- Sits on a 6 mm pin between a ladder's rear leg and a flat steel strip that ties the leg to a step.
- Leg: 25 mm round tube, with the pin square through its axis.
- Strip: 18 mm wide, painted. Its flat face is 8.5 mm from the nearest point of the tube.
- Motion: the strip swings 32 degrees against the leg each time the ladder is folded.
- The pin carries the strip's pull. The spacer only keeps the distance and stops the strip from tilting.
- It mustn't scrape the paint or rattle round.
- Damp air, no oil. 120,000 a year.

One end has to sit on a round tube and the other has to let a flat strip turn. So the spacer is a short sleeve with a 12.5 mm radius saddle at one end and a flat face at the other. The saddle locks it to the leg, and all the rubbing happens on the flat face.

PP slides on paint without oil and doesn't mind damp. At 15 mm across, the face stays within the 18 mm strip and still steadies it. The bore is 6.4 mm, for an easy fit on the pin.

It is 8.5 mm long in the bottom of the saddle and about 11 mm at the saddle's horns. With a wall of just over 4 mm it is small enough to mould solid, without coring. Half a degree of draft inside and out lets it leave the mould, which parts at the flat face.

The model, in FreeCAD:

```python
"""Short spacer."""

import FreeCAD as App
import Part
from FreeCAD import Vector
from math import radians, tan

TUBE = 25
LEG_Y = 219  # middle to a leg's axis
TREAD_W = 380
LINK_T = 2
DRAFT = 1
SHORT_SPACER_D = 15
HOLE = 6.4
WASHER_T = 2
LINK_Y = TREAD_W / 2 + WASHER_T
SPREADER_Y = LINK_Y + LINK_T + WASHER_T
d = SHORT_SPACER_D
bore = HOLE
gap = LEG_Y - TUBE / 2 - SPREADER_Y - LINK_T

tall, slope = gap + TUBE / 2, tan(radians(DRAFT / 2))
body = Part.makeCone(d / 2, d / 2 - tall * slope, tall)
hole = Part.makeCone(bore / 2, bore / 2 + tall * slope, tall)
spacer = body.cut(hole)
tube = Part.makeCylinder(TUBE / 2, 2 * d, Vector(-d, 0, tall), Vector(1, 0, 0))

result = spacer.cut(tube)
Part.show(result)
```
